At the top of a rover's mast sits a camera head that pans and tilts. This part joins the two.

What it meets, measured from the end of the mast tube:
- Mast: drawn aluminium tube, 60 mm outside, 2 mm wall, with the usual scatter in diameter.
- Head: round base, 114 mm across, with four M4 screws from above on a 104 mm circle. It must always face the same way relative to the mast.
- Head, cameras and payload weigh about 2 kg. Panning can twist the joint with 4 N m.
- It may be up to 140 mm across and reach 40 mm down the tube.

Indoor sand yard, two a year, fitted once and left on.

Everything but the screws is round, so it is turned from 6061-T6 bar in one piece: a 130 mm disc, 5 mm thick, with a 28 mm deep socket below.

Drawn tube varies too much for a sliding fit. The socket is therefore bored 60.4 mm, and epoxy fills the 0.2 mm gap. The bond covers π × 60 × 28 = 5,280 mm². A 4 N m twist is 133 N at its surface, or 0.025 MPa, which is next to nothing.

The disc's centre hole is 40 mm, smaller than the tube, so the tube's end seats against the disc. That sets height and squareness while the glue cures.

Glue alone would leave the direction to chance. A 4 mm dowel through the socket's wall, 14 mm down, enters a hole in the tube and fixes it.

The M4 holes are tapped straight into the 5 mm disc, so the head comes off from above without nuts.

The model, in CadQuery:

```python
"""Mast flange."""

import cadquery as cq

PIN_PRESS = -0.02
MAST_R = 30
SOCKET_R = 34
MAST_BOND = 0.2
FLANGE_DOWEL, FLANGE_DOWEL_Z = 4, -14  # clocks the head
FLANGE_R, FLANGE_T, FLANGE_SOCKET = 65, 5, 28
PAN_PCD = 104

plate = (
    cq.Workplane("XY")
    .circle(FLANGE_R)
    .extrude(FLANGE_T)
    .edges("%CIRCLE")
    .chamfer(0.5)
    .cut(cq.Workplane("XY").circle(20).extrude(FLANGE_T))
    .cut(cq.Workplane("XY").polarArray(PAN_PCD / 2, 45, 360, 4).circle(4 / 2).extrude(FLANGE_T))
)

socket = (
    cq.Workplane("XY")
    .circle(SOCKET_R)
    .circle(MAST_R + MAST_BOND)
    .extrude(-FLANGE_SOCKET)
    .faces("<Z")
    .edges(cq.selectors.RadiusNthSelector(1))
    .chamfer(0.5)
    .faces("<Z")
    .edges(cq.selectors.RadiusNthSelector(0))
    .chamfer(0.8)
)

dowel_hole = (
    cq.Workplane("XZ", origin=(0, SOCKET_R + 1, FLANGE_DOWEL_Z))
    .circle((FLANGE_DOWEL + PIN_PRESS) / 2)
    .extrude(7)
)

result = plate.union(socket).cut(dowel_hole)
```
